- Connects one upper terminal of a 400 V air circuit breaker to the lowest of three busbars above it.
- Datum: the terminal's M12 threaded hole, y forward from the terminal's face, z up.
- Busbar: 60 mm high and 10 mm thick, rear face at y = 40. Its 13.5 mm hole is at z = 300, straight above the terminal. The joint is made on that rear face.
- The next busbar, of another phase, begins at z = 370. Keep at least 12 mm of air to it.
- The terminal is the left-hand one of three, seen from the front. The next pole is 120 mm to its right.
- Continuous current 909 A, at no more than 2 A/mm².
- Short circuit: an estimated 39 kA peak, which pushes sideways with about 2.2 kN per metre.
- Inside a closed panel, with 40 °C outside.
- 180 a year.

At 909 A and 2 A/mm² the conductor needs 455 mm² at its weakest point. A 60 x 10 mm copper bar keeps (60 - 13.5) x 10 = 465 mm² beside a bolt hole, so it just passes. In the full section it carries 1.5 A/mm².

The bar starts flat on the terminal and must end flat against the back of the busbar, 30 mm further forward. Two bends between z = 215 and 255 make that step. The upper leg is straight again from about z = 260, below the busbar's lower edge at 270, so the joint lies flat over 50 mm of height. The end stops at z = 320, 50 mm short of the next phase.

In a short circuit the bar is pushed edgewise, its stiff way. 2.2 kN/m over 300 mm is 660 N, and 660 x 300 / 8 / 6000 = 4 N/mm².

Bar stock is cut to length, drilled 13.5 mm at both ends and bent on a press brake, with no tool of its own.

The model, in FreeCAD:

```python
"""Breaker riser A."""

from math import atan2, tan
import FreeCAD as App
import Part
from FreeCAD import Vector

CLEARANCE = {6: 6.6, 8: 9, 10: 11, 12: 13.5, 16: 17.5}  # screw holes, ISO 273 medium
BAR_W = 60
BAR_T = 10
BAR_HOLE = CLEARANCE[12]
BAR_END = 20
TERMINAL_Y = 510
BUS_Y = 460
BUS_ZS = (1880, 1980, 2080)
BREAKER_Z = 1400
BREAKER_TERMINAL = 180


def edges_at(shape, *points):
    return [e for e in shape.Edges if any(e.CenterOfMass.distanceToPoint(p) < 1e-3 for p in points)]


def flat_bar(width, *path, t=BAR_T):
    """A bar t thick whose middle follows the path (in y, z) up, forward and up again, bent at an inside radius t."""
    (y1, z1), (y2, z2) = path[1:3]
    shift = t / 2 * tan(atan2(y1 - y2, z2 - z1) / 2)
    shifts = (0, shift, shift, 0)
    front = [Vector(0, y - t / 2, z - s) for (y, z), s in zip(path, shifts)]
    back = [Vector(0, y + t / 2, z + s) for (y, z), s in zip(path, shifts)]
    profile = Part.Face(Part.makePolygon([*front, *reversed(back), front[0]]))
    profile.translate(Vector(-width / 2, 0, 0))
    bar = profile.extrude(Vector(width, 0, 0))
    bar = bar.makeFillet(t, edges_at(bar, front[1], back[2]))
    return bar.makeFillet(2 * t, edges_at(bar, back[1], front[2]))


def riser(width, height):
    """From a terminal up, and forward to its busbar. The origin is in the lower hole, at the middle of the bar's thickness,
    5 in front of the terminal's face; y runs backward."""
    low, high = TERMINAL_Y - BAR_T / 2, BUS_Y + 1.5 * BAR_T
    part = flat_bar(width, (0, -BAR_END), (0, height - 85), (high - low, height - 45), (high - low, height + BAR_END))
    holes = [Part.makeCylinder(BAR_HOLE / 2, low - high + 2 * BAR_T, Vector(0, high - low - BAR_T, z), Vector(0, 1, 0))
             for z in (0, height)]
    return part.cut(holes)


phase = 0

result = riser(BAR_W, BUS_ZS[phase] - BREAKER_Z - BREAKER_TERMINAL)
Part.show(result)
```
